- Job: carry the front of the plug-in pin on which a camera support arm hangs and swings.
- Datum: the face of the aluminium socket; depths run inwards.
- The arm's pin, of hardened stainless 420, is 13.96 mm in diameter and 24 mm long. It plugs in often and turns up to 90 degrees.
- A second bush carries the pin's tail from 19 mm deep.
- An 8 mm release button crosses the socket beside the pin, centred 14.6 mm deep; keep clear of it.
- A steel cam plate turns with the arm and must stay 0.5 mm off the socket's face.
- The socket can be bored up to 20 mm.
- Load: up to 9 kN across the pin.
- Sweat and showers; 1,200 a year.

The pin turns under load in an aluminium body, so it needs a harder lining that won't rust. I turn it from stainless 303 and ream the bore in the same chucking, which keeps bore and outside concentric.

The button's bore begins 10.6 mm deep, so the sleeve stops at 9. It stands 0.5 mm proud, and its end face holds the cam plate off the socket.

The bore is made 14 mm. The press fit closes it by about 0.02, which leaves the pin about 0.02 of play, still a sliding fit. Over about 8.8 mm of bore, 9 kN gives 9000 / (14 × 8.8) = 73 MPa. Dry, 303 can gall on hardened stainless from about 30 MPa, so the sleeve won't do without grease: coat the pin with anti-seize paste before it is first plugged in, and again whenever it has been wiped or washed dry.

The outside is 18.05 mm for a press fit in an 18 mm seat, with a wall of 2 mm. A 0.6 mm taper at the inner end starts it straight, and a chamfer at the mouth guides the pin in.

The part in build123d (millimetres):

```python
"""Socket sleeve."""

import math
from functools import cache
from build123d import *

PIN = 14
CAM_GAP = 0.5
SLEEVE = 18
SLEEVE_DEPTH = 9
SIDE = Plane.XZ


def closed(arcs):
    """The face inside corners (one point each) and arcs (three points each), joined by lines."""
    edges = []
    for this, following in zip(arcs, arcs[1:] + arcs[:1]):
        if len(this) == 3:
            edges.append(Edge.make_three_point_arc(*this))
        if (following[0] - this[-1]).length > 1e-6:
            edges.append(Edge.make_line(this[-1], following[0]))
    face = Face(Wire(edges))
    return face if face.normal_at().Z > 0 else -face


def poly(points, radius=0):
    """A polygon with rounded corners; a third number gives a corner its own radius."""
    corners, arcs = [Vector(*p[:2]) for p in points], []
    for k, p in enumerate(corners):
        r = points[k][2] if len(points[k]) > 2 else radius
        a, b = (corners[k - 1] - p).normalized(), (corners[(k + 1) % len(corners)] - p).normalized()
        half = math.radians(a.get_angle(b)) / 2
        straight = not r or half > 1.57
        arcs.append([p] if straight else [p + a * (r / math.tan(half)), p + (a + b).normalized() * (r / math.sin(half) - r), p + b * (r / math.tan(half))])
    return closed(arcs)


def lathe(*profile, mode=Mode.ADD):
    """Revolves a half section of (diameter, z) about Z; a third number rounds a corner."""
    revolve(SIDE * poly([(d / 2, *rest) for d, *rest in profile]), Axis.Z, mode=mode)


@cache
def make_socket_sleeve():
    with BuildPart() as sleeve:
        lathe((PIN + 1.4, CAM_GAP), (SLEEVE + 0.05, CAM_GAP), (SLEEVE + 0.05, 0.6 - SLEEVE_DEPTH), (SLEEVE - 0.8, -SLEEVE_DEPTH), (PIN, -SLEEVE_DEPTH), (PIN, CAM_GAP - 0.7))
    return sleeve.part


result = make_socket_sleeve()
```
